What we're after is the tread for a 200 g combat robot's drive wheels, twenty a year.

It surrounds a plastic hub 8 mm wide. From the wheel's axis, the hub's rim is at radius 19 mm. Eight T-shaped lugs stand on it out to radius 22, with necks 3 mm wide and heads 7.5 mm wide that start at radius 20.6. Between the lugs, a ridge runs round the middle of the rim up to radius 20. The axis has to sit 23.5 mm above the floor.

With an opponent on the robot's wedges, each wheel carries about 0.68 N and must pull 0.375 N on a smooth arena floor. The tread must stay on through side knocks.

Pulling 0.375 N with 0.68 N on the wheel needs a friction of at least 0.55. Hard plastic wouldn't give that on a smooth floor, but soft silicone should reach about 0.8.

A ready-made ring couldn't be stretched in under the lug heads. The silicone is therefore cast round the hub in a two-part mould, and it fills the space behind every lug and over the ridge. It is locked in all directions without relying on a bond.

The outside diameter is 47 mm, which sets the axis height and leaves 1.5 mm of rubber over the lugs. The tread is as wide as the hub, 8 mm, and its edges are rounded to 1 mm.

The model, in CadQuery:

```python
"""Tyre."""

import cadquery as cq

WHEEL_D = 47
WHEEL_W = 8
HUB_R = 19
LUGS, LUG_NECK, LUG_HEAD, LUG_UNDER, LUG_R = 8, 3, 7.5, 20.6, 22
TYRE_EDGE = 1
RIDGE_R, RIDGE_TOP = 20, 1  # a ridge round the middle of the rim holds the tyre sideways


def hub_outline():
    """The disc with its T-shaped lugs, round which the tyre is cast."""
    ring = cq.Workplane("XY").circle(LUG_R).circle(LUG_UNDER).extrude(WHEEL_W)
    heads = (
        cq.Workplane("XY")
        .polarArray((HUB_R + LUG_R) / 2, 0, 360, LUGS)
        .rect(LUG_R - HUB_R, LUG_HEAD)
        .extrude(WHEEL_W)
        .intersect(ring)
    )
    necks = (
        cq.Workplane("XY")
        .polarArray((HUB_R + LUG_UNDER) / 2, 0, 360, LUGS)
        .rect(LUG_R - HUB_R, LUG_NECK)
        .extrude(WHEEL_W)
    )
    return cq.Workplane("XY").circle(HUB_R).extrude(WHEEL_W).union(necks).union(heads)


def hub_body():
    """The hub's outside: its outline, and the ridge round the middle of its rim."""
    foot = RIDGE_TOP / 2 + RIDGE_R - HUB_R
    ridge = (
        cq.Workplane("XZ", origin=(0, 0, WHEEL_W / 2))
        .polyline([(0, -foot), (HUB_R, -foot), (RIDGE_R, -RIDGE_TOP / 2), (RIDGE_R, RIDGE_TOP / 2), (HUB_R, foot), (0, foot)])
        .close()
        .revolve(360, (0, 0, 0), (0, 1, 0))
    )
    return hub_outline().union(ridge)


tyre = (
    cq.Workplane("XY")
    .circle(WHEEL_D / 2)
    .extrude(WHEEL_W)
    .edges("%CIRCLE")
    .fillet(TYRE_EDGE)
    .cut(hub_body())
)

result = tyre
```
